An oil relay's works hang from its cover on this frame and lift out through an 86 mm bore; 2,000 are needed a year. With x from the bore's axis toward the inlet and z up from the joint, it meets M4 threads at x 2 and 14, y ±28.5; 4 mm pivot pins along y at (x, z) (5, -42), (4, -94) and (28.5, -153), for 34.8 mm hubs; stop pins at (0.7, -31.9), (-0.3, -83.9) and (5.7, -149.8); switches outside at z -23 (-y side) and -75 (+y side), worked by magnets inside, each clamped by two M3 screws 10.5 mm above and below it, at x -9 and -10; two 2.5 mm cable ties for the lower switch's leads, at x 23.5, z -22 and -52; a magnet that holds the surge flap, on an M3 screw through the -y side at x -8.7, z -130, where its height can be set; and test fingers, 2.5 mm thick and 5 mm high, entering through the +y side at x -14.3 and -8.7 and moving 20 mm down, their undersides from z -17 and -131. Light must cross between 44 mm windows at z -53 and -125, and 0.1 kg of works at 10 g loads it with 10 N.

The side plates stand between the magnets and their switches. Plain steel there would draw the field away, so the frame is stainless 304, which is hardly magnetic.

One 2 mm sheet is laser cut and bent into two side plates, a rear wall and two feet. Both holes for each pin are cut in the same flat, 4.3 mm wide for 4 mm pins. The plates are 36 mm apart, leaving 0.6 mm at each end of the hubs. The rear wall ties them together, and its rounded corners clear the bore by about 2 mm.

Two bays in each plate let light cross between the windows. Behind them a spine 11.5 mm wide joins top and bottom.

The test fingers run in slots 3.5 × 27 mm: 5 mm of finger, 20 mm of stroke and 2 mm to spare. The feet turn outward under the cover, where a key reaches their screws from below.

The model, in CadQuery:

```python
"""Frame. Z is up from the oil pipe's axis, so the brief's joint lies at z = 113 (TOP_Z)."""

import cadquery as cq
from math import cos, radians, sin, tan

M3 = (3, 0.5)
CHAMFER = 0.5
TOP_Z = 113
ROD_AT = (-11.5, 35)
FRAME_SCREWS = [(x, y) for y in (-28.5, 28.5) for x in (2, 14)]
PIVOTS = [(5, 71), (4, 19), (28.5, -40)]  # alarm float, trip float, flap
HOLDER_STOP = (11, 113)
FLAP_STOP = (23, 172)
PIN_HOLE = 4.3
STROKE = 20
FINGERS = [(PIVOTS[0][1] + 25, -10), (PIVOTS[2][1] + 22, 10)]  # height, turn: alarm just past half stroke, then the flap trips
FINGER_H = 5
FINGER_T = 2.5
FRAME_T, FRAME_BEND, FRAME_CORNER, FRAME_IN, FRAME_BACK = 2, 2, 3, 18, 37
FRAME_OUT, FRAME_ROUND = FRAME_IN + FRAME_T, FRAME_BEND + FRAME_T
BACK_ZS, FOOT_XS, FOOT_Y, FOOT_HOLE = (34, 92), (-3, 19), 33.5, 4.5
CHEEK_FRONT, CHEEK_SPINE, CHEEK_BACK, CHEEK_TOP, CHEEK_STEP, CHEEK_LOW = -19.5, 21, 32.5, 108.5, 96, -47
UPPER_BAY = [(CHEEK_FRONT, 72), (-3, 72), (1, 66), (CHEEK_SPINE, 66), (CHEEK_SPINE, 43), (1, 43), (-4, 54), (CHEEK_FRONT, 54)]
LOWER_BAY = [(CHEEK_FRONT, 7), (CHEEK_SPINE, 7), (CHEEK_SPINE, -32), (-3.5, -32), (-3.5, -9), (-14, -9)]  # light passes from window to window
CHEEK = [(CHEEK_FRONT, CHEEK_TOP), *UPPER_BAY, *LOWER_BAY, (-14, CHEEK_LOW), (CHEEK_BACK, CHEEK_LOW)]
SHOULDER = [(CHEEK_BACK, CHEEK_STEP), (FOOT_XS[1], CHEEK_STEP)]  # the leads cross here
SLOT_W, SLOT_L = FINGER_T + 1, FINGER_H + STROKE + 2
REED_UP = 19
REED_SIDES = (-1, 1)  # alarm, trip: each on the cheek under its own terminals, so that the circuits never cross
CLAMP_X = -14
CLAMP_HOLES = [(0, -10.5), (0, 10.5)]
TIE_SPAN = 5
TIE_SLOT = (2, 3.5)
TIE_X, TIE_ZS = CHEEK_SPINE + TIE_SPAN / 2, (61, 91)  # the lower tie goes round the edge of the bay


def polar(r, angle, centre=(0, 0)):
    return centre[0] + r * cos(radians(angle)), centre[1] + r * sin(radians(angle))


STOP_PINS = [polar(*stop, at) for stop, at in zip((HOLDER_STOP, HOLDER_STOP, FLAP_STOP), PIVOTS)]
SLOTS = [(ROD_AT[0] + (ROD_AT[1] - FRAME_IN - FRAME_T / 2) * tan(radians(turn)), z + (FINGER_H - STROKE) / 2) for z, turn in FINGERS]
CLAMPS = [cq.Plane((x + CLAMP_X, s * FRAME_OUT, z + REED_UP), (1, 0, 0), (0, s, 0)) for (x, z), s in zip(PIVOTS, REED_SIDES)]
TIE_SLOTS = [(TIE_X + s * (TIE_SPAN + TIE_SLOT[0]) / 2, z) for z in TIE_ZS for s in (-1, 1)][1:]


def rounded_slot(width, length):
    return cq.Sketch().rect(width, length).vertices().fillet(CHAMFER)


cheek = (
    cq.Workplane("XZ", origin=(0, FRAME_OUT, 0))
    .polyline([*CHEEK, *SHOULDER, (FOOT_XS[1], CHEEK_TOP)])
    .close()
    .extrude(FRAME_T)
    .edges("|Y and (<X or (not >Z))")  # all corners but the one under the foot
    .fillet(FRAME_CORNER)
    .pushPoints(PIVOTS + STOP_PINS)
    .circle(PIN_HOLE / 2)
    .cutBlind(FRAME_T)
    .pushPoints(SLOTS)
    .placeSketch(rounded_slot(SLOT_W, SLOT_L))
    .cutBlind(FRAME_T)
)

inside, start = FRAME_BACK - FRAME_T, FRAME_BACK - 2 * FRAME_ROUND
rear_wall = (
    cq.Workplane("XY", origin=(0, 0, BACK_ZS[0]))
    .moveTo(FRAME_BACK, 0)
    .lineTo(FRAME_BACK, FRAME_OUT - FRAME_ROUND)
    .tangentArcPoint((-FRAME_ROUND, FRAME_ROUND))
    .lineTo(start, FRAME_OUT)
    .lineTo(start, FRAME_IN)
    .lineTo(inside - FRAME_BEND, FRAME_IN)
    .tangentArcPoint((FRAME_BEND, -FRAME_BEND))
    .lineTo(inside, 0)
    .close()
    .extrude(BACK_ZS[1] - BACK_ZS[0])
)

inside, start = TOP_Z - FRAME_T, TOP_Z - 2 * FRAME_ROUND
foot = (
    cq.Workplane("YZ", origin=(FOOT_XS[0], 0, 0))
    .moveTo(FOOT_Y, TOP_Z)
    .lineTo(FRAME_IN + FRAME_ROUND, TOP_Z)
    .tangentArcPoint((-FRAME_ROUND, -FRAME_ROUND))
    .lineTo(FRAME_IN, start)
    .lineTo(FRAME_OUT, start)
    .lineTo(FRAME_OUT, inside - FRAME_BEND)
    .tangentArcPoint((FRAME_BEND, FRAME_BEND))
    .lineTo(FOOT_Y, inside)
    .close()
    .extrude(FOOT_XS[1] - FOOT_XS[0])
    .edges("|Z and >Y")
    .fillet(FRAME_CORNER)
)

frame = cheek.union(rear_wall).union(foot).mirror("XZ", union=True)

frame = frame.cut(
    cq.Workplane("XY", origin=(0, 0, TOP_Z))
    .pushPoints(FRAME_SCREWS)
    .circle(FOOT_HOLE / 2)
    .extrude(-FRAME_T)
)
for clamp in CLAMPS:
    frame = frame.cut(cq.Workplane(clamp).pushPoints(CLAMP_HOLES).circle(M3[0] / 2).extrude(-FRAME_T))
frame = frame.cut(
    cq.Workplane("XZ", origin=(0, FRAME_OUT, 0))
    .pushPoints(TIE_SLOTS)
    .placeSketch(rounded_slot(*TIE_SLOT))
    .extrude(FRAME_T)
)

result = frame
```
